Two plastic wheels sit side by side on a 12.63 mm axle. This part keeps them on and steadies the axle's free end.

Measure outward from the outer wheel's hub face, which is 28 mm in diameter. Four metal sleeves, 12 mm outside and 7 mm inside, end flush with that face, on a 45 mm circle at 45 degrees to the axes. An M6 cap screw with a head 10 mm wide and 6 mm high goes through each. The axle ends at 5 mm. The wheel's rim stands out to 12 mm and is 158 mm wide inside; nothing may project beyond it.

The wheels pull outward with up to 90 N in a ram. A fall puts 1,800 N across the axle, shared with the sleeves. Two a year, used in dry halls.

One plate can do both jobs if it ties the axle to the four sleeves. I make it a 60 mm disc of 3 mm 5052 aluminium, laser-cut and tumbled.

The screws press it onto the sleeve ends, so their clamping force goes into metal and the plastic hub is only held in place. A central hole of 12.9 mm gives the axle about 0.14 mm all round. It slips on easily, and in a fall the axle soon leans on the plate and shares its load with the sleeves.

At 60 mm diameter the screw heads lie 2.5 mm inside the edge, and 4.2 mm of metal remains outside each 6.6 mm hole. Plate and heads together are 9 mm high, so they stay 3 mm below the rim. An outward pull of 90 N is about 23 N a screw, which does not test a 3 mm plate.

The model, in CadQuery:

```python
"""Washer plate. Holds both wheels, and ties the stub axle's end to the four sleeves."""

from math import cos, radians, sin
import cadquery as cq

CLEAR = {3: 3.4, 4: 4.5, 6: 6.6}  # clearance holes of metric screws
PLATE = 3
FLANGE_D = 60
WHEEL_CIRCLE, WHEEL_BOLT_ANGLES = 45, (45, 135, 225, 315)
STUB_SEAT = 12.6


def polar(r, degrees):
    return (r * cos(radians(degrees)), r * sin(radians(degrees)))


WHEEL_BOLTS = [polar(WHEEL_CIRCLE / 2, a) for a in WHEEL_BOLT_ANGLES]

plate = (
    cq.Workplane("XY")
    .circle(FLANGE_D / 2)
    .circle(STUB_SEAT / 2 + 0.15)
    .pushPoints(WHEEL_BOLTS)
    .circle(CLEAR[6] / 2)
    .extrude(PLATE)
)

result = plate
```
